Needed: the guard round a drone's front left propeller, 300 a year. Datum: rotor axis and the guard's underside; x toward the body, y forward.

- Blade circle: radius 74.6 mm, tips at height 7 to 9.
- Body wall: x = 79.5. Two M2.5 threads at y = ±15, height 4, their axes rising 18° away from the wall; a driver must reach them. A tapered peg, 4.7 mm and 2.5 long, at y = -64.5, height 5.5.
- Supports at (-82, 0) and (0, 82): M3 through glued sleeves, 4.5 mm, 11 long, with a 6 x 1 flange at the bottom.
- Rear guard: flat face at y = -81, M2 screw at x = 0, height 5.5.
- Antenna socket, 1/4-36 thread, along x at y = -81, height 5.5, collar at x = -41. Its 1.1 mm lead comes from the wall at y = -40.5, height 8.
- Wall touches up to 0.7 J; -29 to +49 °C.

Blade tips and body wall leave 4.9 mm. I give 2.4 to the gap and the rest to the band, so stiffness per millimetre decides the material. PA6-GF30, milled from both sides and drilled from the edge, needs no mould at 300 a year.

The ring is 11 mm high, as the sleeves are. The band is 2.2 mm thick at its edges and bellies to 4.2 at mid-height, except at the flats. A bar runs to the body at the peg; a slot 9 mm deep from below lightens it. The sleeves sit in 9 mm bosses and take the clamping force off the plastic.

The body screws are countersunk into the bore, clear of the blades. The M2 nut sits in a slot 4.15 mm high, 2 deep and 5 long at its flat floor, cut from the bore with an 11 mm T-slot cutter; the slot's top and bottom hold two of the nut's flats, so that it can't turn. A hexagonal seat can't be milled or drilled there: it has sharp corners and opens only into the bore. A 4 mm tab carries the antenna socket, and a groove 2.5 wide and 4 deep, open from above, takes its lead. On either side of the bar the groove breaks out of the band and is only a step about 2 mm wide, where glue alone holds the lead.

The weak point is the gap: I estimate that the band reaches the blades at about 0.15 J, well short of 0.7. The energy grows with the square of the gap, so 0.7 J takes 2.4 x √(0.7 / 0.15) = 5.2 mm. I therefore ask the designer of the rotor drives for a propeller of radius 71.8 mm at most, which costs some 14% of the thrust at the same speed. The guard's bore stays at radius 77 mm, and so leaves 77 - 71.8 = 5.2 mm. With blades of 74.6 mm the guard misses the 0.7 J; with the smaller ones, a 0.7 J knock on the first guard must confirm the estimate.

CAD program (build123d, mm):

```python
"""Front ring left."""

import functools
import math
from build123d import *

ROTOR_X, ROTOR_Y = 106.5, 81
SUNK_HEADS = {2: (4.48, 1.3), 2.5: (5.6, 1.5)}  # ISO 10642: head diameter, key
COUNTERSINK_OVER = 2.5  # a countersink's cone runs on so far over the head
INSERT_L = {2: 3, 2.5: 3.5, 3: 4, 4: 6}  # heat-set inserts; their hole is 1 over the thread
CLEAR = {2: 2.4, 2.5: 2.9, 3: 3.4, 4: 4.5}
PLAY, LEAD_IN = 0.3, 0.3  # behind the peg in its hole, and at the mouth of a seat
GLUE_GAP = 0.1
PLATE_T = 4
STANDOFF_L = 12
RING_BORE_R, RING_R, RING_BELLY, RING_H = 77, 79.2, 2, 11
RING_Z = PLATE_T + STANDOFF_L
EYE_R, EYE_D, EYE_BLEND = 82, 9, 7
EYE_SLEEVE_D, EYE_FLANGE_D, EYE_FLANGE_T = 4.5, 6, 1  # a ring lies on its sleeves' flanges, which are sunk in its underside
EYE_HOLE, EYE_SEAT = EYE_SLEEVE_D + 2 * GLUE_GAP, EYE_FLANGE_D + 2 * GLUE_GAP
FRONT_BAR_Y, REAR_BAR_Y, BAR_BLEND = (13, 20), (-22.5, -15), 30
BAR_SLOT_X, BAR_SLOT_W, BAR_SLOT_DEEP = {1: (35, 51), -1: (37, 54)}, 4, 9  # from below, for weight
WEB_RAIL_W, WEB_CORNER_R = 4, 3  # the corners take a ball mill
TAB_X, TAB_Y, TAB_BLEND = (143.5, 147.5), -5, 2.5
GROOVE_Z, GROOVE_W, GROOVE_R, GROOVE_ANGLES = 23, 2.5, 80.2, (213, 258)  # open from above; the lead is glued in
RING_SCREW_Z = 20
RING_SCREW_HEAD = 3.9
FRONT_RING_SCREW_Y = (66, 96)  # through the band into the front body
RING_SCREW_TILT = 18
LEDGE_X = 31
LEDGE_Y = (-53.5, -19)
PEG_HOLE, PEG_L, PEG_Y = 5, 2.5, {1: sum(FRONT_BAR_Y) / 2, -1: -46}  # the rear body's pegs locate the rings
JOINT_HEAD, JOINT_NUT_SEAT, JOINT_NUT_AF = 3.95, 2, 4.15  # the screw between front and rear ring
JOINT_NUT_FLOOR, NUT_CUTTER_D = 5, 11  # length of the flat floor in the nut's slot, and the T-slot cutter
BODY_X = 27
SMA_HOLE = 6.6
SIDES = (-1, 1)
UPWARD = (Align.CENTER, Align.CENTER, Align.MIN)
X, Y, Z = Vector(1, 0, 0), Vector(0, 1, 0), Vector(0, 0, 1)


def peg(start, way, d, length, mode=Mode.ADD):
    with Locations(Plane(start, z_dir=way)):
        Cylinder(d / 2, length, align=UPWARD, mode=mode)


def bore(start, way, d, length):
    peg(start, way, d, length, Mode.SUBTRACT)


def lead_in(start, way, d, size=LEAD_IN):
    with Locations(Plane(start, z_dir=way)):
        Cone(d / 2 + size, d / 2, size, align=UPWARD, mode=Mode.SUBTRACT)


def insert_hole(start, way, thread, beyond=2):
    """The seat of a heat-set insert, and room for the screw's tip behind it."""
    lead_in(start, way, thread + 1)
    bore(start, way, thread + 1, INSERT_L[thread])
    bore(start, way, thread + 0.4, INSERT_L[thread] + beyond)


def near(sketch, *points):
    return [sketch.vertices().sort_by_distance((*p, 0))[0] for p in points]


def ring_plan(end, swell):
    """A right ring about its rotor axis, with the band and bar swollen by that much."""
    r, inner = RING_R + swell, BODY_X - ROTOR_X - 2 * RING_BELLY
    on_band = lambda a: math.sqrt(r * r - a * a)
    with BuildSketch() as plan:
        Circle(r)
        with PolarLocations(EYE_R, 2, 0, end * 180):
            Circle(EYE_D / 2)
        half = EYE_D / 2
        fillet(near(plan, (r, half), (r, -half), (half, end * r), (-half, end * r)), EYE_BLEND)
        if end > 0:
            back, front = FRONT_BAR_Y[0] - ROTOR_Y - swell, FRONT_BAR_Y[1] - ROTOR_Y + swell
            Polygon((inner, back), (0, back), (0, front), (inner, front), align=None)
            left, right = (x - ROTOR_X for x in TAB_X)
            Polygon((left, TAB_Y - ROTOR_Y), (right, TAB_Y - ROTOR_Y), (right, 0), (left, 0), align=None)
            fillet(near(plan, (-on_band(back), back)), BAR_BLEND)
            fillet(near(plan, (-on_band(front), front), (left, -on_band(left)), (right, -on_band(right))), TAB_BLEND)
        else:
            front = REAR_BAR_Y[1] + ROTOR_Y + swell
            Polygon((inner, 0), (0, 0), (0, front), (inner, front), align=None)
            fillet(near(plan, (-on_band(front), front)), BAR_BLEND)
    return plan.sketch


def window_plan(swell):
    """The three-cornered opening in a rear ring's web."""
    left, front = BODY_X + WEB_RAIL_W - ROTOR_X, REAR_BAR_Y[0] + ROTOR_Y - swell
    with BuildSketch() as plan:
        Polygon((left, 0), (0, 0), (0, front), (left, front), align=None)
        Circle(RING_R + swell, mode=Mode.SUBTRACT)
        fillet(plan.vertices(), WEB_CORNER_R)
    return plan.sketch


def ring_screw_way(side):
    """From the front body's wall toward the head of a ring's screw."""
    return (X * side).rotate(Axis.Y, -side * RING_SCREW_TILT)


def ring_flats(end):
    """What is cut from a ring's plan, for a flat against the body and one against the other ring."""
    with BuildSketch() as flats:
        with Locations((BODY_X - ROTOR_X, 0)):
            Rectangle(RING_H, 2 * ROTOR_X, align=(Align.MAX, Align.CENTER))
        with Locations((0, -end * (ROTOR_Y + RING_H / 2))):
            Rectangle(2 * RING_H, RING_H)
    return flats.sketch


def ring_eyes(end):
    return [(EYE_R, 0), (0, end * EYE_R)]


def ring_inserts():
    return [(LEDGE_X - ROTOR_X, y + ROTOR_Y) for y in LEDGE_Y]


def bar_slot(end):
    """The centres of its two ends."""
    return [(x - ROTOR_X, sum(FRONT_BAR_Y if end > 0 else REAR_BAR_Y) / 2 - end * ROTOR_Y) for x in BAR_SLOT_X[end]]


def ring_side_holes(end):
    """A right ring's plain holes from the side: start, way, diameter, depth."""
    middle = RING_H / 2
    holes = [(Vector(BODY_X - ROTOR_X, PEG_Y[end] - end * ROTOR_Y, middle), X, PEG_HOLE, PEG_L + PLAY)]
    if end > 0:
        holes += [(Vector(0, -ROTOR_Y, middle), Y, CLEAR[2], middle), (Vector(TAB_X[1] - ROTOR_X, -ROTOR_Y, middle), -X, SMA_HOLE, middle)]
    return holes


def ring_screw_seats(end):
    """A right ring's countersunk screws, flush with the bore: the top of the head, the way in, the thread."""
    if end < 0:
        return [(Vector(0, ROTOR_Y - JOINT_HEAD, RING_H / 2), Y, 2)]
    way = ring_screw_way(1)
    return [(Vector(BODY_X - ROTOR_X, y - ROTOR_Y, RING_SCREW_Z - RING_Z) + way * RING_SCREW_HEAD, -way, 2.5) for y in FRONT_RING_SCREW_Y]


def ring_blank(end):
    """A right ring's outside."""
    with BuildPart() as blank:
        for half in SIDES:
            levels = [(RING_H * (1 + half * u) / 2, RING_BELLY * (1 - u * u)) for u in (0, 0.5, 1)]
            loft([ring_plan(end, swell).moved(Pos(0, 0, z)) for z, swell in levels])
            if end < 0:
                loft([window_plan(swell).moved(Pos(0, 0, z)) for z, swell in levels], mode=Mode.SUBTRACT)
        extrude(ring_flats(end), 2 * RING_H, both=True, mode=Mode.SUBTRACT)
    return blank.part


def guard_ring(end):
    with BuildPart() as ring:
        add(ring_blank(end))
        Hole(RING_BORE_R)
        for eye in ring_eyes(end):  # a sleeve in each takes the screw's clamping force
            bore((*eye, 0), Z, EYE_HOLE, RING_H)
            bore((*eye, 0), Z, EYE_SEAT, EYE_FLANGE_T)
            lead_in((*eye, 0), Z, EYE_SEAT)
        with BuildSketch():
            SlotArc(Edge.make_line(*bar_slot(end)), BAR_SLOT_W)
        extrude(amount=BAR_SLOT_DEEP, dir=Z, mode=Mode.SUBTRACT)
        for hole in ring_side_holes(end):
            bore(*hole)
        for head, way, thread in ring_screw_seats(end):
            lead_in(head - way * COUNTERSINK_OVER, way, CLEAR[thread], (SUNK_HEADS[thread][0] - CLEAR[thread]) / 2 + COUNTERSINK_OVER)
            bore(head, way, CLEAR[thread], RING_H / 2)
        if end < 0:
            for seat in ring_inserts():
                insert_hole((*seat, 0), Z, 2.5)
        else:
            with BuildSketch(Plane.XY.offset((RING_H - JOINT_NUT_AF) / 2)):  # the nut's slot, cut from the bore; it holds two flats
                with Locations((0, JOINT_NUT_SEAT - ROTOR_Y + NUT_CUTTER_D / 2)):
                    SlotCenterToCenter(JOINT_NUT_FLOOR, NUT_CUTTER_D)
            extrude(amount=JOINT_NUT_AF, dir=Z, mode=Mode.SUBTRACT)
            with BuildSketch(Plane.XY.offset(GROOVE_Z - RING_Z)):  # the antenna lead's groove, which crosses the bar
                SlotArc(Edge.make_circle(GROOVE_R, start_angle=GROOVE_ANGLES[0], end_angle=GROOVE_ANGLES[1]), GROOVE_W)
            extrude(amount=RING_H, dir=Z, mode=Mode.SUBTRACT)
    return ring.part


@functools.cache
def make_front_ring_right():
    return guard_ring(1)


shape = make_front_ring_right()

with BuildPart() as other_hand:
    add(shape.mirror(Plane.YZ))

result = other_hand.part
```
